On the nape of a toy unicorn sits a translucent ornament of flowing locks, which also keeps a braid of doll's hair close to the head. From a datum on the skin in the middle of the nape, two 3.2 mm holes lie 10 mm to each side, running straight back and parallel to each other, through a 2 mm wall that curves away to both sides and leans back about 30° toward its top; the braid, about 13 mm wide, hangs between them and takes up to 9 mm behind the skin. The ornament must be soft enough for a child to fall on, and must stay on under a 67 N pull; 100,000 are needed a year.

Soft, translucent PVC bends under a hand or in a fall, and can be glued; it is injection moulded.

The locks fan out from the middle, three to each side, 22 to 27 mm long, in one sheet 1.6 mm thick in the middle, which thins to 1.1 mm at the tips of the middle locks. The sheet is curved to 25 mm, so that it wraps round the nape, and a second, narrower layer stands 1.2 mm proud to draw the strands. The mould parts in the middle of the curved sheet, so both faces draw without slides, and the round boss at the centre takes the gate.

Two 3 mm pegs go into the head and are glued there. They hold the sheet 10 mm behind the skin in the middle, and the braid passes between them. They have no shoulder, so a jig must keep the sheet at that distance until the glue has set. A pull of 67 N on one lock falls on the nearer peg, which then carries 9.5 MPa. Soft PVC breaks at some 10 to 20 MPa, so the grade must have a strength of at least 15 MPa; the glue is the part to test, with the pull on one lock.

The model, in build123d:

```python
"""Mane. X runs across the nape, Y straight back along the pegs, and Z up. The brief's datum is at (0, 37.6, 19)."""

import math
from build123d import *

DRAFT = 0.7
HEAD_RAKE = 13  # degrees by which the sheet leans back from Z
MANE_D, MANE_R, MANE_H, MANE_PEG_X = 43.2, 25, 19, 10
MANE_LOCKS = [(45, 27, 5.6), (14, 27, 5.6), (-16, 22, 5)]  # on each side: rise, length, half width


def sin(degrees):
    return math.sin(math.radians(degrees))


def cos(degrees):
    return math.cos(math.radians(degrees))


def tan(degrees):
    return math.tan(math.radians(degrees))


def block(xs, ys, zs):
    (x0, x1), (y0, y1), (z0, z1) = sorted(xs), sorted(ys), sorted(zs)
    return Solid.make_box(x1 - x0, y1 - y0, z1 - z0, Plane((x0, y0, z0)))


def beyond(at, way, size=300):
    """What lies past the plane through that point."""
    return block((-size / 2, size / 2), (-size / 2, size / 2), (0, size)).moved(Plane(at, z_dir=way).location)


def post(at, way, d, length, draft=0):
    """A round post, d across where it starts; a positive draft widens it along its way."""
    plane = Plane(at, z_dir=way)
    return Solid.make_cone(d / 2, d / 2 + length * tan(draft), length, plane) if draft else Solid.make_cylinder(d / 2, length, plane)


def outline(runs, place=Vector):
    """A face from runs of points: two make a line, more a fair curve. Gaps are closed by lines."""
    runs, edges = [[place(*p) for p in run] for run in runs], []
    for run, following in zip(runs, runs[1:] + runs[:1]):
        if len(run) > 1:
            edges.append(Edge.make_line(*run) if len(run) == 2 else Edge.make_spline(run))
        if (run[-1] - following[0]).length > 1e-6:
            edges.append(Edge.make_line(run[-1], following[0]))
    return Face(Wire(edges))


def toward(start, length, angle):
    return start[0] + length * cos(angle), start[1] + length * sin(angle)


Y = Vector(0, 1, 0)


def on_head(x, d, h):
    return Vector(x, d + h * tan(HEAD_RAKE), h)


def slab(runs, d0, d1, runs1=None):
    """A flat shape of the head, drawn in x and h, from one depth to another; or one that tapers to a second outline."""
    face = outline(runs, lambda x, h: on_head(x, d0, h))
    if runs1:
        return Solid.make_loft([face.outer_wire(), outline(runs1, lambda x, h: on_head(x, d1, h)).outer_wire()], ruled=True)
    return Solid.extrude(face, Y * (d1 - d0))


def before(d):
    return beyond(on_head(0, d, 40), (0, -cos(HEAD_RAKE), sin(HEAD_RAKE)))


def mane_layer(d0, d1, more=0):
    """A sheet that curves round the nape."""
    xs = range(-36 - more, 37 + more, 9)
    face = outline([[(x, d0 - x * x / 2 / MANE_R) for x in xs], [(x, d1 - x * x / 2 / MANE_R) for x in xs[::-1]]], lambda x, d: on_head(x, d, -5 - more))
    return Solid.extrude(face, on_head(0, 0, 50 + 2 * more))


def lock(side, rise, length, half, start):
    points = [toward(toward((0, MANE_H), start + (length - start) * along, rise), half * wide, rise + 90) for along, wide in ((0, 0.3), (0.4, 0.75), (0.8, 0.95), (1, 0), (0.8, -0.95), (0.4, -0.75), (0, -0.3))]
    return slab([[(side * x, h) for x, h in points]], 20, 55)

with BuildPart() as mane:
    add([lock(side, *sizes, 1.5) for side in (1, -1) for sizes in MANE_LOCKS] + [post(on_head(0, 25, MANE_H), Y, 10, 25)])
    add(mane_layer(MANE_D, MANE_D + 1.6), mode=Mode.INTERSECT)
    add(mane_layer(MANE_D + 1, MANE_D + 2.8).intersect(Compound([lock(side, rise, length - 1.5, half - 2.2, 7) for side in (1, -1) for rise, length, half in MANE_LOCKS])).solids())
    add(Solid.make_sphere(4.4).moved(Pos(on_head(0, MANE_D, MANE_H))).cut(before(MANE_D + 0.6)))
    add([post(on_head(side * MANE_PEG_X, 29.5, MANE_H), Y, 3, MANE_D - MANE_PEG_X ** 2 / 2 / MANE_R - 28.7, DRAFT) for side in (1, -1)])

result = mane.part
```
